- Fixed body of a robot-carried unit that pushes a grinder along z by air. Keep it light. Dust, splashes; 400 a year.
- Datum: centre of the body's lower edge; z up, front −y.
- Robot plate 80 x 74 x 12, centred on (0, 3), top at z 146: M6 at x ±33, y −27 and 33; 4 mm dowels at (±33, −10).
- Cylinder 39.5 square, on z 13 at (0, −15), rod down: four M5, 26 mm square.
- Slide guide, 60 wide, against y 32, from below: M4 at x ±26, dowels at x 0, z 6 and 61.
- Valve block under z 115: M4 at (±14.5, 17.5); air at (0, 11) and (0, 24), 7 bar.
- Underneath: M10 x 1 absorbers (±26, −3); M4 bumpers (±23, −19), 2.3 kN each; bellows lip 2.6 thick, opening 78.8 square.
- G1/8 inlet right; G1/4 outlet and M12 plug behind; front cover 77 x 122, centred at z 67.5.

Guide, cylinder and robot plate must keep their places to each other, so their seats are cut in one block of 6061-T6, milled from square bar and anodised.

The room opens to the front, where the cover goes. It is 77 mm deep, and its R8.5 corners let a 16 mm cutter reach the back. A 64 mm wide opening in the floor lets the guide in from below.

The roof is 19 mm thick. It holds the air ways, drilled straight from the side, rear and top, and the M6 threads for the robot plate. The floor is 16.5 mm thick under the cylinder, which gives the bumpers 9.2 mm of M4 thread.

Elsewhere metal is only weight: a waist 9 mm deep round the sides and rear leaves 4 mm walls.

Below, a neck 80 mm square and 2 mm high over a 1.5 mm rim squeezes the bellows lip by 0.6 mm.

CAD program (CadQuery, mm):

```python
"""Housing."""

import cadquery as cq

SIDES = (-1, 1)
G1_8, G1_4 = 9.73, 13.157  # ISO 228 pipe threads, major diameter
TAP_DRILL = {2.5: 2.05, 3: 2.5, 4: 3.3, 5: 4.2, 6: 5, 10: 9, 12: 11, G1_8: 8.8, G1_4: 11.8}
CLEARANCE = {2.5: 2.9, 3: 3.4, 4: 4.5, 5: 5.5, 6: 6.6}
COUNTERBORE = {2.5: 5, 3: 6, 4: 8, 5: 9.5, 6: 11}
DOWEL_L = 12
DOWEL_SEAT = 3.98  # reamed undersize: the m6 pins are 0.016 to 0.032 tight
LEAD_IN, REAMER_ROOM = 0.4, 0.6
AXIS_Y = 3  # the robot face and the tool face share this line
FLANGE_THREAD = 6
FLANGE_DEPTH = 10
FLANGE_DRILL = 12
ADAPTER_W = 80
ADAPTER_D = 74
ADAPTER_T = 12
ADAPTER_PLAY = 0.2
ADAPTER_SCREW_X, ADAPTER_SCREW_Y, ADAPTER_DOWEL_Y = 33, 30, -10  # the dowels lie off the middle, so it goes on one way round only
ADAPTER_SCREWS = [(i * ADAPTER_SCREW_X, AXIS_Y + j * ADAPTER_SCREW_Y) for i in SIDES for j in SIDES]
ADAPTER_DOWELS = [(s * ADAPTER_SCREW_X, ADAPTER_DOWEL_Y) for s in SIDES]
NECK_H, NECK_R, RIM_H, RIM_W = 2, 3, 1.5, 2.5  # the bellows' groove is a neck with a rim below it
COLLAR_H = NECK_H + RIM_H
HOUSING_NECK = (80, 80, 0)
WIDTH, CORNER_R = 90, 6
BREATHER_THREAD = 9
BREATHER_DRILL = 11.5
CYLINDER_Y = -15
HOUSING_H, TOP_R, HALF, HOUSING_EDGE = 146, 3, WIDTH / 2, 0.5
WAIST_Z0, WAIST_Z1, WAIST_FRONT, WAIST_DEPTH, WAIST_R, WAIST_EDGE = 12, 111.5, -26, 9, 6, 0.8
WAIST = HALF - WAIST_DEPTH  # the waist runs round the rear
WALL = 4
ROOM = WAIST - WALL
FLOOR_Z, ROOF_Z, ROOM_R, FLOOR_R, FLOOR_R_END = 13, 115, 8.5, 6.5, 8
FLOOR_T = FLOOR_Z + COLLAR_H
ADAPTER_Z = HOUSING_H - ADAPTER_T
ADAPTER_SEAT = (ADAPTER_W + 2 * ADAPTER_PLAY, ADAPTER_D + 2 * ADAPTER_PLAY, CORNER_R + ADAPTER_PLAY)
GUIDE_WAY_Y, GUIDE_WAY_DEPTH, GUIDE_WAY_R = 4, 25.5, 3.2  # opening in the floor
LIGHT_ROOM_Z0, LIGHT_ROOM_Z1, LIGHT_ROOM_Y, LIGHT_ROOM_R = 100, 116.5, -33, 3.2
ROD_WAY = 20
INLET_Y = 11
INLET_Z = 121.5
INLET_PROUD = 2
INLET_BODY, INLET_SOCKET, INLET_THREAD, INLET_DRILL, ROOF_WAY = 16.5, 12.5, 8, 10, 5
INLET_SEAT = HALF + INLET_PROUD - INLET_BODY
CONNECTOR_X = 21.5
CONNECTOR_Z = 76
SMALL_THREAD, SMALL_DRILL = 7, 8.5  # blind M2.5 holes
COVER_W, COVER_H, COVER_R, COVER_Z, COVER_PLAY = 77, 122, 3, 67.5, 0.15
COVER_T = 4
GASKET_SET = 1
GASKET_W, GASKET_H, GASKET_R = 75.5, 119, COVER_R + COVER_PLAY
GASKET_SEAT = -HALF + COVER_T + GASKET_SET
COVER_SCREWS = [(s * x, y) for s in SIDES for x, y in ((29.5, 53.5), (35, 19.5), (33.5, -52.5))]
CYLINDER_HOLES = 26
CYLINDER_SINK = 9
CYLINDER_SCREWS = [(i * CYLINDER_HOLES / 2, j * CYLINDER_HOLES / 2) for i in SIDES for j in SIDES]
GUIDE_SCREW_X, GUIDE_FIXING_ZS = 26, (6, 61)
STOP_X = 26
ABSORBER_D = 10
ABSORBERS = [(s * STOP_X, -3) for s in SIDES]
BUMPER_THREAD = 9.2
BUMPER_DRILL = 10.5
BUMPERS = [(s * 23, -19) for s in SIDES]
VENT_Y = 24
MANIFOLD_SCREWS = [(s * 14.5, 17.5) for s in SIDES]
MANIFOLD_SINK = 6.5
PORT_DRILL = 7.5


def rounded_block(plane, origin, width, height, radius, length):
    """A block with rounded corners, extruded from a plane."""
    outline = cq.Sketch().rect(width, height).vertices().fillet(radius)
    return cq.Workplane(plane, origin=origin).placeSketch(outline).extrude(length)


def facing(part, plane, origin, points):
    """Places for holes in a face of the part."""
    return part.copyWorkplane(cq.Workplane(plane, origin=origin)).pushPoints(points)


def tapped(places, d, thread, drill):
    return places.cboreHole(TAP_DRILL[d], d, thread, drill)


def counterbored(places, d, sink, depth):
    return places.cboreHole(CLEARANCE[d], COUNTERBORE[d], sink, depth)


def reamed(places, d, depth):
    """A fitting hole with its lead-in, drilled a little deeper than it is reamed."""
    drill_r = round(d - 0.2, 1) / 2
    hole = (
        cq.Workplane("XZ")
        .polyline([
            (0, 0),
            (d / 2 + LEAD_IN, 0),
            (d / 2, -LEAD_IN),
            (d / 2, -depth),
            (drill_r, -depth),
            (drill_r, -depth - REAMER_ROOM),
            (0, -depth - REAMER_ROOM),
        ])
        .close()
        .revolve(360, (0, 0), (0, 1))
        .val()
    )
    return places.cutEach(lambda loc: hole.moved(loc), True)


def collar(neck, z, way):
    """The groove for a lip of the bellows: a neck that starts from the face at z, and a wider rim at its far end."""
    width, depth, y = neck
    groove = rounded_block("XY", (0, y, z), width, depth, NECK_R, way * NECK_H)
    rim = rounded_block("XY", (0, y, z + way * NECK_H), width + 2 * RIM_W, depth + 2 * RIM_W, NECK_R + RIM_W, way * RIM_H)
    return groove.union(rim)


def waist_cut():
    """What the waist takes out of the housing's block."""
    far = WIDTH
    inner = cq.selectors.BoxSelector((1 - far, WAIST_FRONT - 1, 0), (far - 1, WAIST + 1, HOUSING_H))
    return (
        cq.Workplane("XY", origin=(0, 0, WAIST_Z0))
        .polyline([
            (-far, WAIST_FRONT),
            (-WAIST, WAIST_FRONT),
            (-WAIST, WAIST),
            (WAIST, WAIST),
            (WAIST, WAIST_FRONT),
            (far, WAIST_FRONT),
            (far, WAIST_FRONT + far),
            (-far, WAIST_FRONT + far),
        ])
        .close()
        .extrude(WAIST_Z1 - WAIST_Z0)
        .edges("|Z").edges(">>Y[1]").fillet(CORNER_R)
        .edges(inner).edges("(not |Z) or <Y").fillet(WAIST_R)
    )


def on_waist_rim(edge):
    """Whether an edge lies where the waist meets the outside of the block."""
    middle = edge.positionAt(0.5)
    return (
        max(abs(middle.x), middle.y) > HALF - CORNER_R / 3
        and middle.y > WAIST_FRONT - 1
        and WAIST_Z0 - 1 < middle.z < WAIST_Z1 + 1
    )


housing = (
    rounded_block("XY", (0, 0, 0), WIDTH, WIDTH, CORNER_R, HOUSING_H)
    .faces(">Z").edges().fillet(TOP_R)
    .faces("<Z").edges().chamfer(HOUSING_EDGE)
    .cut(waist_cut())
)
housing = housing.edges().filter(on_waist_rim).chamfer(WAIST_EDGE)

# seats of the cover and its gasket, and the room behind them
housing = housing.cut(
    rounded_block("XZ", (0, -HALF, COVER_Z), COVER_W + 2 * COVER_PLAY, COVER_H + 2 * COVER_PLAY, COVER_R + COVER_PLAY, -COVER_T)
)
housing = housing.newObject(housing.faces("<Y").val().innerWires()[0].Edges()).chamfer(HOUSING_EDGE)
housing = housing.cut(
    rounded_block("XZ", (0, -HALF, COVER_Z), GASKET_W, GASKET_H, GASKET_R, -(HALF + GASKET_SEAT))
)
for z0, z1, radius, end in (
    (FLOOR_Z, ROOF_Z, ROOM_R, ROOM),
    (FLOOR_Z, COVER_Z, FLOOR_R, FLOOR_R_END),
    (LIGHT_ROOM_Z0, LIGHT_ROOM_Z1, LIGHT_ROOM_R, LIGHT_ROOM_Y),
):
    housing = housing.cut(
        rounded_block("XZ", (0, -HALF, (z0 + z1) / 2), 2 * ROOM, z1 - z0, radius, -(HALF + end))
    )
housing = tapped(facing(housing, "XZ", (0, GASKET_SEAT, COVER_Z), COVER_SCREWS), 2.5, SMALL_THREAD, SMALL_DRILL)

# floor: groove of the bellows, ways for guide and rod, seats of cylinder, shock absorbers and bumpers
housing = housing.union(collar(HOUSING_NECK, 0, -1))
housing = housing.cut(
    rounded_block("XY", (0, (GUIDE_WAY_Y + ROOM) / 2, -COLLAR_H), 2 * ROOM, ROOM - GUIDE_WAY_Y, GUIDE_WAY_R, GUIDE_WAY_DEPTH)
)
# the "back" plane looks down, with y kept and x reversed; these holes are symmetric in x
housing = facing(housing, "back", (0, CYLINDER_Y, -COLLAR_H), [(0, 0)]).hole(ROD_WAY, FLOOR_T)
housing = counterbored(facing(housing, "back", (0, CYLINDER_Y, -COLLAR_H), CYLINDER_SCREWS), 5, CYLINDER_SINK, FLOOR_T)
housing = facing(housing, "back", (0, 0, -COLLAR_H), ABSORBERS).hole(ABSORBER_D, FLOOR_T + FLOOR_R)
housing = tapped(facing(housing, "back", (0, 0, -COLLAR_H), BUMPERS), 4, BUMPER_THREAD, BUMPER_DRILL)

# rear wall: guide screws, dowels and connector; points are (z, x)
housing = facing(
    housing, "ZX", (0, HALF, 0), [(GUIDE_FIXING_ZS[0], x) for x in (-GUIDE_SCREW_X, 0, GUIDE_SCREW_X)]
).hole(COUNTERBORE[4], WAIST_DEPTH)
housing = facing(
    housing, "ZX", (0, WAIST, 0), [(z, s * GUIDE_SCREW_X) for s in SIDES for z in GUIDE_FIXING_ZS]
).hole(CLEARANCE[4], WALL)
housing = reamed(facing(housing, "ZX", (0, WAIST, 0), [(z, 0) for z in GUIDE_FIXING_ZS]), DOWEL_SEAT, WALL)
housing = facing(housing, "ZX", (0, WAIST, 0), [(CONNECTOR_Z, CONNECTOR_X)]).hole(12, WALL)

# roof: seat of the adapter and manifold screws
housing = housing.cut(rounded_block("XY", (0, AXIS_Y, HOUSING_H), *ADAPTER_SEAT, -ADAPTER_T))
housing = housing.newObject(housing.faces(">Z").val().innerWires()[0].Edges()).chamfer(LEAD_IN)
roof = (0, 0, ADAPTER_Z)
housing = tapped(facing(housing, "XY", roof, ADAPTER_SCREWS), FLANGE_THREAD, FLANGE_DEPTH, FLANGE_DRILL)
housing = reamed(facing(housing, "XY", roof, ADAPTER_DOWELS), DOWEL_SEAT, DOWEL_L / 2)
housing = counterbored(facing(housing, "XY", roof, MANIFOLD_SCREWS), 4, MANIFOLD_SINK, ADAPTER_Z - ROOF_Z)

# the air's way down from the G1/8 inlet, and the spent air's way up and out to a G1/4 port at the rear
housing = tapped(facing(housing, "XY", roof, [(0, y) for y in (INLET_Y, VENT_Y)]), 5, PORT_DRILL, ADAPTER_Z - ROOF_Z)
inlet = [(INLET_Y, INLET_Z)]
housing = facing(housing, "YZ", (HALF, 0, 0), inlet).hole(INLET_SOCKET, HALF - INLET_SEAT)
housing = tapped(facing(housing, "YZ", (INLET_SEAT, 0, 0), inlet), G1_8, INLET_THREAD, INLET_DRILL)
housing = facing(housing, "YZ", (INLET_SEAT, 0, 0), inlet).hole(ROOF_WAY, INLET_SEAT + ROOF_WAY / 2)
breather = [(INLET_Z, 0)]
housing = tapped(facing(housing, "ZX", (0, HALF, 0), breather), G1_4, BREATHER_THREAD, BREATHER_DRILL)
housing = facing(housing, "ZX", (0, HALF, 0), breather).hole(ROOF_WAY, HALF - VENT_Y + ROOF_WAY / 2)

result = housing
```
